An upright steel rod guides the sliding top bar of a crib, and its upper end must be held from the crib's end panel. Datum: the panel's inner face and the axis of an M6 x 25 countersunk bolt that comes through the 16 mm panel. The rod's axis is 28 mm from the panel, in line with the bolt. Its tip is 7 mm in diameter and ends 4.5 mm above the bolt's axis; 9.5 mm below that axis the rod widens to 9 mm. The bar's top is 24 mm below the axis when latched. It needs at least 10 mm of further rise and must then be stopped by this part. Stay within 43 mm of the panel and 20 mm of width. A child leaning on the bar pushes the tip sideways, along the panel, with 193 N. No open hole may be both wider than 5 mm and deeper than 10 mm, for fingers' sake. 6,000 a year.

The sideways push acts 28 mm out, so the single bolt sees 193 x 28 = 5,400 Nmm. Over half of the 15 mm wide foot that is about 720 N of pull. I mould the holder in PA6 and give the bolt a heat-set brass M6 insert, 10 mm long, rather than threads in plastic; its hold is to be tested. The hole for it is 8 mm wide, which M6 inserts of this kind usually take; 7 mm would be 1 mm too tight. If the chosen insert's maker gives another size, the hole must follow it before the mould is made. At 8 mm, 2.5 mm of plastic is left between the hole and the recess below it.

The body is 16 mm high, so its underside stops the bar after 16 mm of rise. The rod's socket tapers from 7.6 to 7.3 mm and leaves 1.5 mm above the tip, so the rod is never jammed endwise. The solid middle would sink as it cools, so I core it from below. The core is a recess 1.5 mm deep and, within it, two slots that reach 13 mm up. Each is 4 mm wide, too narrow for a finger, with a rib between them. The outer end is round, and the top edges have a 5 mm radius.

The part in OpenSCAD (millimetres):

```openscad
/* Rod holder. */

$fn = 96;

BRASS_HOLE = 8;  // heat-set insert M6: the width of its hole, and its length
BRASS_L = 10;
ROD_IN = 28;
TIP_D = 7;
HOLDER_W = 15;
HOLDER_H = 16;
HOLDER_R = 5;
WALL = 2;
POCKET_END = 22.5;
// start, middles, width, depth and top fillet under a holder; a rib keeps fingers out
POCKETS = [
    [WALL, [0], 10.6, 1.5, 0],
    [14, [-2.7, 2.7], 4, 13, 0.5]
];
POCKET_R = 0.8;
eps = 0.01;

// Drafted round post with a filleted top; its draft can go on below z = 0.
module post(r, height, taper, fillet = 0, below = 0) {
    middle = r - (height - fillet) * tan(taper) - fillet / cos(taper);
    steps = $fn / 4;
    top = fillet > 0
        ? [for (i = [0:steps])
            let (a = taper + (90 - taper) * i / steps)
            [middle + fillet * cos(a), height - fillet + fillet * sin(a)]]
        : [[middle, height]];

    rotate_extrude()
        polygon(concat(
            [[0, -below], [r + below * tan(taper), -below]],
            top,
            [[0, height]]
        ));
}

// Drafted pockets with rounded corners, rising from the underside.
module pocket(start, middles, width, depth, fillet) {
    for (y = middles)
        translate([0, y, -HOLDER_H / 2])
            hull()
                for (px = [start + POCKET_R, POCKET_END - POCKET_R],
                     py = [-1, 1] * (width / 2 - POCKET_R))
                    translate([px, py, 0])
                        post(POCKET_R, depth, 0.5, fillet, eps);
}

module holder() {
    intersection() {
        hull()
            for (x = [-ROD_IN, ROD_IN])
                translate([x, 0, -HOLDER_H / 2])
                    post(HOLDER_W / 2, HOLDER_H, 1, HOLDER_R);
        translate([0, -HOLDER_W, -HOLDER_H])
            cube([2 * ROD_IN, 2 * HOLDER_W, 2 * HOLDER_H]);
    }
}

// the rod's drafted socket
module socket() {
    translate([ROD_IN, 0, -HOLDER_H / 2 - eps])
        cylinder(
            h = HOLDER_H - WALL + eps,
            r1 = TIP_D / 2 + 0.3,
            r2 = TIP_D / 2 + 0.15
        );
}

module insert_hole() {
    translate([-eps, 0, 0])
        rotate([0, 90, 0])
            cylinder(h = BRASS_L + 2 + eps, d = BRASS_HOLE);
}

difference() {
    holder();
    for (p = POCKETS)
        pocket(p[0], p[1], p[2], p[3], p[4]);
    socket();
    insert_hole();
}
```
